The tilting camera of a small drone carries its servo inside itself. The servo turns the head by pushing against something that stands still, and this outer cover of the right bracket is that thing. Distances: out from the centre line; aft and up from the tilt axis, in mm.
- Bracket edge, 19.2 out: Ø21 round the axis, with an arm back to 22 aft and 16 up.
- Bracket lug: to 24.1 out, 0.6 to 4.6 ahead of the axis, 5 to 8.2 up. Its screw hole runs fore and aft at 22.4 out, 6.6 up, for a 1.4 mm screw from the front.
- Servo output: Ø3 with flats 2.2 apart, 10.8 to 14 out, reached through a Ø6.6 bore that turns with the head.
- Torque: 7 mN m at most.
- Nothing beyond 30 out.
- 60,000 a year, outdoors in the dry.

A thin shell with one long post does the work. The post grows inward from the outer wall, Ø5.3 at its foot, and ends 11 mm from the centre line. It keeps about 0.7 mm clear of the turning bore. Its socket grips 3 mm of the servo's output, with 0.03 mm of play at each flat at its mouth. The flats are about 2 mm wide, so 7 N mm presses their edges with some 3.5 N, little for ABS.

The shell follows the bracket's outline with 1 mm walls and closes at 27.1 mm; a shallow round boss takes it to 27.8.

The screw goes in from the front, through a 1 mm seat that stops 0.1 mm short of the bracket's lug, so tightening draws the two together. The recess for its head is open at the top; closed, it would leave a feather edge on the round wall.

It is moulded in ABS along the tilt axis, with one slide for that recess.

The model, in FreeCAD:

```python
"""Right camera cap."""

import math
import FreeCAD as App
import Part
from FreeCAD import Vector

WALL = 1.0
SHUT_OFF = 3
CLEAR = {1.4: 1.6, 1.6: 1.8, 1.7: 2.0, 2: 2.3}
DECK = 45
TILT_Z = 29
HOUSING_R, HOUSING_X = 10.5, (15, 19.2, 27.1)
HOUSING_ARM = [(5.5, 8), (9, DECK - TILT_Z), (22, DECK - TILT_Z), (22, 6.5), (6, -8)]  # y, z
CAP_SCREW_X, CAP_SCREW_Z, CAP_SCREW_SEAT = 22.4, 6.6, -5.7
SERVO_X = (-4, 10)


def narrowing(length, draft):
    return abs(length) * math.tan(math.radians(draft))


def rect(x, y0, y1, z0, z1):
    corners = [Vector(x, y0, z0), Vector(x, y1, z0), Vector(x, y1, z1), Vector(x, y0, z1)]
    return Part.makePolygon(corners + corners[:1])


def block(y0, y1, z0, z1, start, end, draft):
    """A rectangular block along x; it narrows towards the end by the draft."""
    n = narrowing(end - start, draft)
    return Part.makeLoft([rect(start, y0, y1, z0, z1), rect(end, y0 + n, y1 - n, z0 + n, z1 - n)], True, True)


def pins(d, start, end, draft):
    """A round boss or hole along x, d across at the start."""
    tip = d / 2 - narrowing(end - start, draft)
    return Part.makeCone(d / 2, tip, abs(end - start), Vector(start, 0, 0), Vector(end - start, 0, 0))


def housing_outline(x, inset):
    """The round housing and the arm that reaches back to the nose's underside."""
    r = 2.2
    arm = [Vector(0, y, z) for y, z in HOUSING_ARM]
    normals = [Vector(0, a.z - b.z, b.y - a.y).normalize() for a, b in zip(arm, arm[1:])]

    def hollow(p, towards, normal):
        """Centre of the fillet between the round housing and a side of the arm."""
        along = (towards - p).normalize()
        q = p + normal * r
        s = q.dot(along)
        return q + along * (math.sqrt(s * s - q.dot(q) + (HOUSING_R + r) ** 2) - s)

    upper = hollow(arm[0], arm[1], normals[0])
    lower = hollow(arm[4], arm[3], normals[3])
    u, v = Vector(upper).normalize(), Vector(lower).normalize()

    # centre, radius (negative where hollow), outward normals at the start, middle and end
    arcs = [(upper, -r, u, (u + normals[0]).normalize(), normals[0])]
    for p, a, b in zip(arm[1:4], normals, normals[1:]):
        centre = p - (a + b) * (r / (1 + a.dot(b)))
        arcs.append((centre, r, a, (a + b).normalize(), b))
    arcs.append((lower, -r, normals[3], (normals[3] + v).normalize(), v))
    arcs.append((Vector(0, 0, 0), HOUSING_R, v, Vector(0, -1, 0), u))

    points = [[Vector(x, 0, 0) + c + n * (radius - inset) for n in directions]
              for c, radius, *directions in arcs]
    edges = []
    for k, (start, middle, end) in enumerate(points):
        edges.append(Part.Arc(start, middle, end).toShape())
        following = points[(k + 1) % len(points)][0]
        if (following - end).Length > 1e-6:
            edges.append(Part.LineSegment(end, following).toShape())
    return Part.Wire(edges)


def housing(inset, end, bevel, draft=0.5):
    """The drafted housing from the seam to its end, with a chamfer around the end."""
    seam = HOUSING_X[1]
    return Part.makeLoft([
        housing_outline(seam, inset),
        housing_outline(end - bevel, inset + narrowing(end - bevel - seam, draft)),
        housing_outline(end, inset + narrowing(end - seam, draft) + bevel),
    ], True, True)


def slot(y, r):
    """An upright slot around the screw, with its ends 2 mm apart."""
    x, z0, z1 = CAP_SCREW_X, CAP_SCREW_Z, CAP_SCREW_Z + 2
    return Part.Wire([
        Part.Arc(Vector(x - r, y, z0), Vector(x, y, z0 - r), Vector(x + r, y, z0)).toShape(),
        Part.LineSegment(Vector(x + r, y, z0), Vector(x + r, y, z1)).toShape(),
        Part.Arc(Vector(x + r, y, z1), Vector(x, y, z1 + r), Vector(x - r, y, z1)).toShape(),
        Part.LineSegment(Vector(x - r, y, z1), Vector(x - r, y, z0)).toShape(),
    ])


def cap_recess():
    """For the screw's head. It is open at the top, so that no feather edge is left on the round wall."""
    r = 3.1 / 2
    depth = HOUSING_R + CAP_SCREW_SEAT
    return Part.makeLoft([slot(-HOUSING_R, r), slot(CAP_SCREW_SEAT, r - narrowing(depth, 0.6))], True, True)


def camera_cap():
    _, seam, outer = HOUSING_X
    part = housing(0, outer, 1.2)
    part = part.fuse(pins(11.5, outer, outer + 0.7, 25)).removeSplitter()
    collar = pins(2 * HOUSING_R + 0.6, seam, seam + 1.2, SHUT_OFF)
    collar = collar.rotated(Vector(0, 0, 0), Vector(1, 0, 0), -90)  # its seam line lies inside the arm
    part = part.fuse(collar).removeSplitter()
    part = part.cut(housing(WALL, outer - WALL, 0.65))

    start, end = outer - 0.8, seam + 0.6
    seat = block(-HOUSING_R, CAP_SCREW_SEAT + WALL, CAP_SCREW_Z - 2.5, HOUSING_R, start, end, 0.5)
    seat = seat.common(pins(2 * HOUSING_R - 1.6, start, end, 0.5))
    part = part.fuse(seat).removeSplitter()
    part = part.cut(Part.makeCylinder(CLEAR[1.4] / 2, -CAP_SCREW_SEAT - 2,
                                      Vector(CAP_SCREW_X, -2, CAP_SCREW_Z), Vector(0, -1, 0)))
    return part.cut(cap_recess()).removeSplitter()


def servo_spline(start, end, grow=0):
    flats = block(-2, 2, -1.1 - grow, 1.1 + grow, start, end, 0.5)
    return pins(3 + 2 * grow, start, end, 0.5).common(flats)


mouth = SERVO_X[1] + 1
part = camera_cap()
part = part.fuse(pins(5.3, HOUSING_X[2] - WALL, mouth, 0.5)).removeSplitter()  # holds the servo's output still
part = part.cut(servo_spline(mouth, HOUSING_X[2] - 2, 0.03))

result = part.removeSplitter()
Part.show(result)
```
